- Job: hold a drone's front leg under a thin-walled laminate tube that runs fore and aft.
- Datum: tube axis, at the leg's station; x aft, z up, mm.
- Tube: 43 outside, 40 bore, painted. It may not be drilled for this piece.
- An existing 2.2 tapping screw enters the tube from below at x = 44.5 and may pass through the piece.
- Leg: upright 8 mm carbon rod at x = 0, bonded in and cut to length. The foot is at z = -189.5.
- Landing loads at the foot: 150 N up, or 35 N sideways.
- Room along the tube: x = -58 to 80. Below, only the leg is in the way.
- Wet grass, dust and sun.
- 200 a year.

The sideways landing governs: 35 N at the foot makes 5.9 N m at the tube, trying to peel the piece off. So it gets a long saddle, 100 x 24 mm and 2 mm thick toward its ends, curved to the tube and bonded with toughened epoxy, where the tube's paint has been sanded off. Spread over the whole saddle, the peel stress would be about 0.6 MPa.

But 2 mm of PA12 is too limp for that. With 2 mm throughout, the sideways load would go through a patch about 20 mm across under the cone, where 5.9 N m on 785 mm³ would make about 7.5 MPa, and epoxy on PA12 can give way at 5 to 10 MPa. So the saddle is 6 mm thick for 20 mm fore and aft of the leg. The load then goes through a patch about 27 mm across, cut to the saddle's 24 mm width, where 5.9 N m on about 1840 mm³ makes about 3.2 MPa.

A 6 mm wide keel, 1.75 mm deep where it leaves the thick part and fading out 36 mm from the leg each way, spreads the upward load along the saddle. The existing screw passes through a 2.4 mm hole near the rear end and clamps that end against peeling.

The rod sits 20 mm deep in an 8.1 mm bore. Sintering can leave it 0.2 mm tight, so a flat-ended 8.1 mm drill is run to its floor before bonding; a pointed one would leave the end tight or cut through the floor, which is 2.4 mm thick. Round it the socket swells from 11.5 mm at the mouth to 15.1 mm where it enters the thick part of the saddle, following the bending moment; there 5.7 N m gives at most about 18 MPa. The bore stops short of the tube, so upward load goes into a solid floor.

Saddle, keel and cone in one piece suit sintered PA12, with no tool for 200 a year.

The part in CadQuery (millimetres):

```python
"""Leg socket. The shoe, or saddle, is bonded under the tube with toughened epoxy. The keel spreads the leg's upward load along it, and the existing screw clamps its tail."""

import cadquery as cq

GLUE = 0.1  # on the diameter; the bond line is half of it
LEG_X, LEG_D = -254, 8
LEG_TOP_Z, LEG_SOCKET_D, LEG_SOCKET_ROOT_D, LEG_SOCKET_DEPTH = -24, 11.5, 16.5, 20
LEG_SHOE, LEG_KEEL = (100, 24, 2), (80, 6, 4)  # length, width and depth, under the tube
SHOE_MIDDLE_L, SHOE_MIDDLE_T = 40, 6  # the shoe's thick part, round the leg
ROTOR_X = 485
SOCKET_D = 43
SOCKET_END = 312
BOOM_INSERTED = 90
BOOM_START = SOCKET_END - BOOM_INSERTED - ROTOR_X
BOOM_JACK_L = 18
BOOM_PLUG_GAP = 0.5
CARRIER_NOSE = 3
BOOM_FACE = BOOM_START - CARRIER_NOSE
JACK_FACE = BOOM_FACE - BOOM_PLUG_GAP
JACK_SCREW_X = JACK_FACE - BOOM_JACK_L / 2
CLEAR = {2.2: 2.4, 2.5: 2.9, 3: 3.4, 4: 4.5, 5: 6}  # clearance holes

(length, width, thickness), (keel_l, keel_w, keel_h) = LEG_SHOE, LEG_KEEL
radius = SOCKET_D / 2 + thickness

shoe = (
    cq.Workplane("YZ")
    .circle(radius)
    .extrude(length / 2, both=True)
    .circle(SOCKET_D / 2 + SHOE_MIDDLE_T)
    .extrude(SHOE_MIDDLE_L / 2, both=True)  # spreads a sideways landing's peel over the bond
    .intersect(
        cq.Workplane("XY", origin=(0, 0, -SOCKET_D))
        .box(length, width, SOCKET_D, centered=(True, True, False))
    )
)
keel = (
    cq.Workplane("XZ")
    .polyline([(-keel_l / 2, 0.5 - radius), (0, -radius - keel_h), (keel_l / 2, 0.5 - radius)])
    .close()
    .extrude(keel_w / 2, both=True)
)
leg_socket = (
    cq.Workplane("XZ", origin=(0, 0, LEG_TOP_Z - LEG_SOCKET_DEPTH))
    .polyline([
        (0, 0),
        (LEG_SOCKET_D / 2, 0),
        (LEG_SOCKET_ROOT_D / 2, LEG_SOCKET_DEPTH + 3),
        (0, LEG_SOCKET_DEPTH + 3),
    ])
    .close()
    .revolve(360, (0, 0, 0), (0, 1, 0))
)

tube = cq.Workplane("YZ").circle(SOCKET_D / 2 + GLUE / 2).extrude(length / 2, both=True)
screw_hole = (
    cq.Workplane("XY", origin=(-ROTOR_X - JACK_SCREW_X - LEG_X, 0, -radius))
    .circle(CLEAR[2.2] / 2)
    .extrude(5, both=True)
)
leg = (
    cq.Workplane("XY", origin=(0, 0, LEG_TOP_Z))
    .circle(LEG_D / 2 + GLUE / 2)
    .extrude(-LEG_SOCKET_DEPTH)
)

result = shoe.union(keel).union(leg_socket).cut(tube).cut(screw_hole).cut(leg)
```
